Please design the removable cover over the fuel and electronics bay of a UAV's pod; 30 a year. Datum: x left from the centre line, y aft from the nose, z up from the runway.

The cover's outline runs from y 1156 to 1590 and is about 184 mm wide. Its edges lie at z 659 in front, 662 at y 1430 and 638 at the back. The pod's skin borders it as far aft as y 1572, except at the mouth of an air scoop on each side from y 1448 to 1552. Behind y 1572 the engine bay is open, so the back edge is free. The crown stands at z 679 at y 1200 and 688 at y 1430. The cover continues the pod's surface and rests on a lip 2.1 mm under it, which runs along the front and the sides as far aft as y 1430. The lip has M3 threads on both sides at y 1200, z 666 and y 1410, z 668.

An antenna with an M8 stud and a 26 mm base stands upright at x 0, y 1387. A 20 mm parachute strap, the riser, crosses the front edge 15 mm right of centre and goes inside at x 0, y 1190. A tear strip 28 mm wide is taped over it, from the skin ahead of the cover to y 1204, and peels off when the strap pulls. When the parachute opens, the strap swings aft and must free itself as far as y 1330. Expect rain, sun and flight at 40 m/s.

The cover is a double-curved shell with local thickenings, and only 30 are needed, so it is sintered in PA12 and painted. The shell is 1.8 mm thick and set back 0.7 mm from its outline all round, which leaves the gap to the pod's skin. At the four screws, 11 mm pads reach down to the lip, and countersinks keep the heads flush.

A whip antenna would work a thin shell back and forth. So the shell grows to 4 mm over a 68 mm disc, and a 26 mm boss gives the antenna a level seat.

The strap enters by a 22 mm slot, open at the front edge. The tear strip shields it from rain, and laps 3 mm over the shell on each side. The strip's front end is open for the strap, so some water can follow the strap into the bay, and the electronics there need a lid that sheds drips. Behind it, two grooves 1.5 mm wide run aft to y 1330, 22 mm apart. They are cut from inside and leave 0.85 mm of skin, so the outside stays smooth and closed to rain. The strap rips out the tongue between them. The grooves end 23 mm ahead of the antenna's thick disc, which would not tear. The tearing force has to be tested.

The part in build123d (millimetres):

```python
"""Rear deck. The riser goes in by a slot under the tear strip; as it swings aft it tears out a tongue between two blind grooves."""

from functools import cache
from math import cos, radians, sin, sqrt, tan
from build123d import *

SEAM = 0.7  # gap round a cover
POD_ROWS = [
    (0, 10, 373, 383, 393, 2.0, 2.0),
    (30, 30, 364, 385, 410, 2.0, 2.0),
    (100, 62, 348, 390, 451, 2.1, 2.2),
    (250, 102, 326, 403, 510, 2.3, 2.4),
    (450, 132, 314, 425, 555, 2.7, 2.6),
    (700, 148, 309, 447, 608, 3.0, 2.8),
    (950, 148, 307, 462, 652, 3.1, 2.8),
    (1200, 141, 306, 474, 679, 3.2, 2.8),
    (1430, 128, 314, 492, 688, 3.3, 2.8),
    (1670, 100, 352, 515, 669, 3.3, 2.6),
]
POD_WALL = 2.0
POD_DRAFT = 1.5
COVER_WALL = 1.8
DECK_HATCH = [(1172, 720), (1156, 659, 12), (1430, 662), (1590, 638, 4), (1590, 720)]
DECK_SCREWS = [(1200, 666), (1410, 668)]
DECK_ANTENNA_Y = 1387
RISER_WAY, RISER = [(-24, 1030), (-24, 1046), (-43, 1076), (-43, 1130), (0, 1176), (0, 1190)], (22, 2.3)  # width and height of its channel
TONGUE_END = 1330
TEAR_GROOVE, TEAR_WEB = 1.5, 0.85  # beside the deck's tongue
X = Vector(1, 0, 0)
Y = Vector(0, 1, 0)
CUT, KEEP = Mode.SUBTRACT, Mode.INTERSECT


def outline(corners):
    """A face through corners (u, v) or (u, v, radius)."""
    turns = []
    for before, corner, after in zip(corners[-1:] + corners[:-1], corners, corners[1:] + corners[:1]):
        p, r = Vector(corner[:2]), sum(corner[2:])
        a, b = ((Vector(c[:2]) - p).normalized() for c in (before, after))
        half = radians(a.get_angle(b)) / 2
        turns.append([p + a * (r / tan(half)), p + (a + b).normalized() * (r / sin(half) - r), p + b * (r / tan(half))] if r else [p])
    edges = []
    for turn, after in zip(turns, turns[1:] + turns[:1]):
        if len(turn) == 3:
            edges.append(Edge.make_three_point_arc(*turn))
        if (after[0] - turn[-1]).length > 1e-6:
            edges.append(Edge.make_line(turn[-1], after[0]))
    return Face(Wire(edges))


def grown(face, by):
    return Face(face.outer_wire().offset_2d(by))


def facing(point, way, toward=Y):
    """The place at point with Z along way, and Y as near to toward as it can be."""
    way = Vector(way).normalized()
    across = Vector(toward).cross(way)
    return Plane(Vector(point), across if across.length > 1e-6 else X, way).location


def side(at, s, turn=Location()):
    """A place on the left (s = 1), or its mirror image on the right (s = -1); turn brings X square to the piece's plane of symmetry."""
    p = Plane(at * turn)
    return Plane((s * p.origin.X, p.origin.Y, p.origin.Z), (p.x_dir.X, s * p.x_dir.Y, s * p.x_dir.Z), (s * p.z_dir.X, p.z_dir.Y, p.z_dir.Z)).location * turn.inverse()


def pair(at):
    return [at, side(at, -1)]


def pegs(places, d, depth, rise=0.0, mode=Mode.ADD):
    """Round bosses from rise above each place to depth under it."""
    places = places if isinstance(places, list) else [places]
    add([Solid.make_cylinder(d / 2, depth + rise, Plane(at).offset(-depth)) for at in places], mode=mode)


def holes(places, d, depth, rise=1.0):
    pegs(places, d, depth, rise, CUT)


def countersinks(places, d):
    """Seats for ISO 10642 heads, flush with each place."""
    add([Solid.make_cone(d / 2, 1.12 * d + 1, 0.62 * d + 1, Plane(at).offset(-0.62 * d)) for at in places], mode=CUT)


def prism(face, plane, first, last):
    plane = plane if isinstance(plane, Plane) else Plane(plane)
    return Solid.extrude(plane.offset(first).location * face, plane.z_dir * (last - first))


def discs(centres, d, mode=CUT):
    with Locations(*centres):
        Circle(d / 2, mode=mode)


def spline(points):
    return Edge.make_spline([Vector(p) for p in points], parameters=list(range(len(points))))


def loop(*runs):
    """A closed outline: a spline through each run of points, and straight lines between the runs."""
    edges = []
    for run, after in zip(runs, runs[1:] + runs[:1]):
        if len(run) > 1:
            edges.append(spline(run))
        edges.append(Edge.make_line(run[-1], after[0]))
    return Wire(edges)


def smooth_row(stations, rows, s):
    """The row at station s, on smooth curves through the rows."""
    last = len(rows) - 1
    k = min(max(sum(a <= s for a in stations) - 1, 0), last - 1)
    h = stations[k + 1] - stations[k]
    t = (s - stations[k]) / h
    values = []
    for column in zip(*rows):
        p, q = ((column[min(i + 1, last)] - column[max(i - 1, 0)]) / (stations[min(i + 1, last)] - stations[max(i - 1, 0)]) for i in (k, k + 1))
        values.append((1 + 2 * t) * (1 - t) ** 2 * column[k] + t * (1 - t) ** 2 * h * p + t * t * (3 - 2 * t) * column[k + 1] + t * t * (t - 1) * h * q)
    return values


def pod_row(y):
    return smooth_row([sqrt(row[0] + 12) for row in POD_ROWS], POD_ROWS, sqrt(y + 12))[1:]


def pod_skin(y, angle):
    half, bottom, mid, top, above, below = pod_row(y)
    c, s = cos(radians(angle)), sin(radians(angle))
    n, high = (above, top - mid) if s > 0 else (below, mid - bottom)
    r = (abs(c) ** n + abs(s) ** n) ** (-1 / n)
    return Vector(half * r * c, y, mid + r * s * (high - tan(radians(POD_DRAFT)) * abs(half * r * c)))


def pod_normal(y, angle):
    along = pod_skin(y + 0.5, angle) - pod_skin(y - 0.5, angle)
    return along.cross(pod_skin(y, angle + 0.2) - pod_skin(y, angle - 0.2)).normalized()


def pod_point(y, angle, depth=0.0):
    """The point at station y that lies depth under the skin; angle 0 is the left flank, 90 the crown."""
    n = pod_normal(y, angle)
    return pod_skin(y, angle) - Vector(n.X, 0, n.Z) * (depth / (n.X**2 + n.Z**2))


def pod_seat(y, z):
    """The place on the left flank at y and z, with Z pointing outward and Y aft."""
    low, high = -90, 90
    for _ in range(30):
        angle = (low + high) / 2
        low, high = (angle, high) if pod_skin(y, angle).Z < z else (low, angle)
    return facing(pod_skin(y, angle), pod_normal(y, angle))


def crown(y):
    return pod_row(y)[3]


@cache
def pod_body(depth, y0, y1, first=-90, last=90, past=0):
    """The pod from y0 to y1 and from one angle to another, depth under its skin; past carries it over the middle plane."""
    count, steps = max(round((sqrt(y1 + 12) - sqrt(y0 + 12)) * 0.9), 4), round((last - first) / 7.5)
    sections = []
    for k in range(count + 1):
        y = (sqrt(y0 + 12) + (sqrt(y1 + 12) - sqrt(y0 + 12)) * k / count) ** 2 - 12
        run = [pod_point(y, first + (last - first) * i / steps, depth) for i in range(steps + 1)]
        beyond = [[run[i] + Vector(-past, 0, way * past * 0.03)] for i, way in ((-1, 1), (0, -1))] if past else []
        sections.append(loop(run, *beyond))
    return Solid.make_loft(sections)


def pod_patch(face, outer, inner, first=-15, last=195):
    """The layer between two depths under the skin, within a face drawn in side view."""
    y0, y1 = round(face.bounding_box().min.X) - 4, round(face.bounding_box().max.X) + 4
    with BuildPart() as patch:
        add(pod_body(outer, y0, y1, first, last))
        add(prism(face, Plane.YZ, -200, 200), mode=KEEP)
        add(pod_body(inner, y0 - 2, y1 + 2, first - 7.5, last + 7.5), mode=CUT)
    return patch.part


def cover_seats(spots):
    return [at for y, z in spots for at in pair(pod_seat(y, z))]


def antenna_seat(y):
    return Pos(0, y, round(crown(y + 13)) + 1)


def screwed_cover(corners, screws, antenna_y):
    shell = pod_patch(grown(outline(corners), -SEAM), 0, COVER_WALL)
    with BuildPart() as doubler:
        add(pod_body(0.9, antenna_y - 40, antenna_y + 40, 52.5, 127.5))
        pegs(antenna_seat(antenna_y), 68, 40, 20, KEEP)
        add(pod_body(4, antenna_y - 44, antenna_y + 44, 45, 135), mode=CUT)
    with BuildPart() as cover:
        add([shell, doubler.part])
        pegs([at * Pos(0, 0, -1) for at in cover_seats(screws)], 11, POD_WALL + 0.1 - 1)
        holes(cover_seats(screws), 3.4, 4)
        countersinks(cover_seats(screws), 3)
        pegs(antenna_seat(antenna_y), 26, 10)
        holes(antenna_seat(antenna_y), 8.4, 12)
    return cover.part


def riser_plan(width):
    """The riser's way over the crown."""
    with BuildSketch() as plan:
        with BuildLine():
            FilletPolyline(*RISER_WAY, radius=20)
        trace(line_width=width)
        discs(RISER_WAY[-1:], width, Mode.ADD)
    return plan.sketch.face()


plain, first = screwed_cover(DECK_HATCH, DECK_SCREWS, DECK_ANTENNA_Y), RISER_WAY[-1][1]
with BuildPart() as grooves:
    with BuildSketch(Plane.XY.offset(660)):
        with Locations((0, (first + TONGUE_END) / 2)):
            with GridLocations(RISER[0], 0, 2, 1):
                Rectangle(TEAR_GROOVE, TONGUE_END - first)
    extrude(amount=40)
    add(pod_body(TEAR_WEB, first - 10, TONGUE_END + 10, 45, 135), mode=KEEP)
with BuildPart() as deck:
    add(plain)
    add(prism(riser_plan(RISER[0]), Plane.XY, 660, 700), mode=CUT)
    add(grooves.part, mode=CUT)

result = deck.part
```
